A depth camera tilts by hand on the front edge of a robot's top deck, and this part joins it to two friction hinges. Datum: the middle of the hinge axis, with the camera level.

The camera's flat sole is 9.5 mm above the axis and runs from 38 mm behind it to 2 mm ahead. It has M3 threads 14 mm behind and 15 mm to each side. The camera weighs 0.29 kg. The hinges' moving leaves offer flat faces 5 mm from the axis, facing forward and 30 degrees upward, with M3 threads 11 and 19 mm to each side. The hinges together slip at 0.7 N m.

The deck's top is 5 mm below the axis, and its straight front edge is 5 mm ahead. Travel must end at 20 degrees up and 30 down, without the camera touching the deck. The camera should come off without disturbing the hinges. We make 1,000 robots a year.

One strip of 1.5 mm 5052 sheet does three jobs: it seats the camera, joins the hinges and forms both end stops. This alloy bends well, and black powder coat protects it where hands go.

The front apron bends down 60 degrees from the seat and lies on the hinge leaves. Its four screws go in from the front, so the camera comes off with the bracket while the hinges stay as set. At 30 degrees down, the apron stands upright and meets the deck's edge flat.

The rear flange is 23 mm behind the axis and ends 3 mm above it. At 20 degrees up, its lower edge lands on the deck. The camera's back would touch at about 21 degrees, so the flange gets there first.

The bracket is 48 mm wide, enough for the outer screws. Along the screw row 34 mm of sheet is left, and the hinges' 0.7 N m gives about 54 MPa there.

The model, in build123d:

```python
"""Camera bracket. About the middle of the pivot: a seat for the camera, a flange behind it and an apron ahead, which are the two stops."""

import math
from build123d import *

UP = (Align.CENTER, Align.CENTER, Align.MIN)
SIDES = (-1, 1)  # right, left
M3_CUT = 3.4
PLATE = 2
BASE_Z = 19
POST_L = 50
DECK_Z = [BASE_Z + (POST_L + PLATE) * k for k in (1, 2, 3)]
TOP_Z = DECK_Z[2]
CAMERA_X = 182
CAMERA_Z = 189.5
CAMERA_SCREW = (4, 15)
PIVOT_X, PIVOT_H, TILT = 200, 5, (-20, 30)  # looking further up, the camera's back would meet the deck
LEAF_HOLE_Y = (11, 19)
TILT_T, TILT_HALF, TILT_BACK, APRON_L = 1.5, 24, 23, 9
NOSE_X = 205
APRON_R, APRON_BEND = NOSE_X - PIVOT_X, 90 - TILT[1]  # at the lowest aim the apron stands upright, flat against the deck's nose
TILT_TOP = CAMERA_Z - TOP_Z - PIVOT_H
HEEL_Z = (-TILT_BACK * math.sin(math.radians(TILT[0])) - PIVOT_H) / math.cos(math.radians(TILT[0]))  # at the highest the rear flange stands on the deck


def mirrored(*points):
    """Each point on the right and on the left."""
    return [(x, s * y) for x, y in points for s in SIDES]


def above(points, z):
    return [Pos(x, y, z) for x, y in points]


def rounded(corners):
    """A polygon from (x, y, corner radius)."""
    with BuildSketch(mode=Mode.PRIVATE) as outline:
        Polygon(*[c[:2] for c in corners], align=None)
        for x, y, radius in corners:
            if radius:
                fillet(outline.vertices().sort_by_distance((x, y, 0))[0], radius)
    face = outline.sketch.face()
    return face if face.normal_at().Z > 0 else -face


APRON = Plane((0, 0, 0), Vector(1, 0, 0).rotate(Axis.Y, APRON_BEND), Vector(0, 0, 1).rotate(Axis.Y, APRON_BEND)).offset(APRON_R)  # its inner face, x toward its edge


def apron_corner(out, z):
    """Where a face of the apron, so far outside its inner one, reaches the height z."""
    return (APRON_R + out - z * APRON.z_dir.Z) / APRON.z_dir.X, z


t = TILT_T
edge = [(p.X, p.Z, 0) for p in (APRON.from_local_coords((APRON_L, 0, out)) for out in (t, 0))]
outer = [(-TILT_BACK, HEEL_Z, 0), (-TILT_BACK, TILT_TOP, 2 * t), (*apron_corner(t, TILT_TOP), 2 * t)]
inner = [(*apron_corner(0, TILT_TOP - t), t), (t - TILT_BACK, TILT_TOP - t, t), (t - TILT_BACK, HEEL_Z, 0)]
with BuildPart() as bracket:
    extrude(Plane.XZ * rounded(outer + edge + inner), TILT_HALF, both=True)
    with Locations(*above(mirrored((CAMERA_X + CAMERA_SCREW[0] - PIVOT_X, CAMERA_SCREW[1])), TILT_TOP - t)):
        Cylinder(M3_CUT / 2, t, align=UP, mode=Mode.SUBTRACT)
    with Locations(*[APRON * Pos(0, s * y) for s in SIDES for y in LEAF_HOLE_Y]):
        Cylinder(M3_CUT / 2, t, align=UP, mode=Mode.SUBTRACT)

result = bracket.part
```
